- Closes the electronics end of a robot's wrist joint; taken off to reach plugs and brake.
- Datum: the joint's axis, heights from where the axis of the housing's side port crosses it.
- Housing: 76 mm barrel. Its rim is a slanted plane, 15 high on one side and 40.5 on the other. A foam gasket needs 1.35 mm between the rims.
- Three threaded M3 pillars, 5.5 mm across, end at height 45.6, at radius 29.5, 120 degrees apart, one of them on the rim's low side.
- Inside, wires loop up to about height 50.
- People touch it and the arm may brush past things: no sharp edges, no screw heads standing out.
- IP54, indoors.
- 300 a year; no tool above €10,000.

A cap this small, at 300 a year, suits a simple two-part mould, which should stay within the tool limit. ABS is tough and needs no paint. The wall is 2.2 mm, with 1 degree of draft so that the cap leaves the mould.

The top is slightly crowned and ends at 56 mm, which leaves the wire loops room beneath. Its edge is rounded to 7 mm. The lower rim follows the housing's slant, 1.35 mm above it. Left plain, the rim's outer edge and the mouths of the screw wells would be as sharp as 70 degrees in places, where people touch them, so both have a 0.5 mm round. At its narrowest the rim keeps 1.6 mm of flat for the foam. The mould parts along the top of the rim's round.

The screws sit in three wells, 6.2 mm wide at the bottom, so their heads stay below the surface. Each well has a 2 mm floor that rests on a pillar. The pillars, not the foam, therefore set the lid's height. The wells' walls join the side wall, which stiffens them. The screw holes have no seal of their own, so the splash test must look there first.

CAD program (CadQuery, mm):

```python
"""Small lid."""

import math
import cadquery as cq

CLEAR = {3: 3.4, 4: 4.5, 5: 5.5, 6: 6.6, 8: 9, 10: 11, 12: 13}
BOARD = 1.6
EDGE = 0.5  # edges that a hand meets are rounded that much
GASKET_SET = 1.35
SHIELD = 6
LOWER_SPACER = 15

radius, rim, top = 38, (15, 40.5), 56
lid_wall, lid_round = 2.2, 7
posts, post_r = (60, 180, 300), 29.5
seat, upper_spacer = 8, 15

shield_top = seat + SHIELD
board_z = shield_top + LOWER_SPACER
lid_seat = board_z + BOARD + upper_spacer


def polar(radius, angle):
    return radius * math.cos(math.radians(angle)), radius * math.sin(math.radians(angle))


def rim_plane():
    """The slanted joint between housing and lid."""
    run, rise = 2 * radius, rim[1] - rim[0]
    return cq.Plane(origin=(0, 0, sum(rim) / 2), xDir=(run, 0, rise), normal=(-rise, 0, run))


def lid_form(inset):
    """The lid as a full body, with a degree of draft and a slight crown."""
    low, high, r = rim[0] - 1, top - inset, radius - inset
    crown, round_r = 1.5, lid_round - inset
    edge = (r - (high - low) * math.tan(math.radians(1)), high - crown)
    draft = math.atan2(r - edge[0], edge[1] - low)

    # The crown's arc is level at the axis
    crown_r = (edge[0] ** 2 + crown**2) / (2 * crown)
    crown_z = high - crown_r

    def along(start, distance, angle):
        """The point at a distance from the start, the angle taken from the axis."""
        return start[0] + distance * math.sin(angle), start[1] + distance * math.cos(angle)

    # The round touches the drafted wall and the crown
    wall_distance = r * math.cos(draft) + (low - crown_z) * math.sin(draft)
    crown_end = math.asin((wall_distance - round_r) / (crown_r - round_r)) - draft
    wall_normal = math.pi / 2 - draft
    centre = along((0, crown_z), crown_r - round_r, crown_end)

    return (
        cq.Workplane("XZ")
        .moveTo(0, low)
        .lineTo(r, low)
        .lineTo(*along(centre, round_r, wall_normal))
        .threePointArc(
            along(centre, round_r, (wall_normal + crown_end) / 2),
            along(centre, round_r, crown_end),
        )
        .threePointArc(along((0, crown_z), crown_r, crown_end / 2), (0, high))
        .close()
        .revolve(360, (0, 0, 0), (0, 1, 0))
    )


# The lugs that take the screws are left standing in the room
lug = (
    cq.Workplane("XY", origin=(post_r + 5, 0, lid_seat))
    .slot2D(10 + 9.4, 9.4)
    .extrude(12, taper=-1.5)
)
room = lid_form(lid_wall)
for angle in posts:
    room = room.cut(lug.rotate((0, 0, 0), (0, 0, 1), angle))

above_rim = (
    cq.Workplane(rim_plane())
    .workplane(offset=GASKET_SET)
    .box(200, 200, 100, centered=(True, True, False))
)
part = lid_form(0).cut(room).intersect(above_rim)

# The wells in which the lid's screws sit
# Turned so that their seams face outward, clear of the line where the crown meets its round
well = cq.Workplane(obj=cq.Solid.makeCone(3.1, 3.3, 10, cq.Vector(post_r, 0, lid_seat + 2)))
for angle in posts:
    part = part.cut(well.rotate((0, 0, 0), (0, 0, 1), angle))

screw_holes = (
    cq.Workplane("XY", origin=(0, 0, lid_seat + 3))
    .pushPoints([polar(post_r, angle) for angle in posts])
    .circle(CLEAR[3] / 2)
    .extrude(-4)
)
part = part.cut(screw_holes)

rim_face = part.faces(cq.selectors.DirectionMinMaxSelector(rim_plane().zDir, False)).val()
rim_edges = rim_face.outerWire().Edges()
mouths = [
    e for e in part.edges().vals()
    if e.geomType() == "BSPLINE" and top - lid_wall <= e.Center().z <= top
]
result = part.newObject(rim_edges + mouths).fillet(EDGE)
```
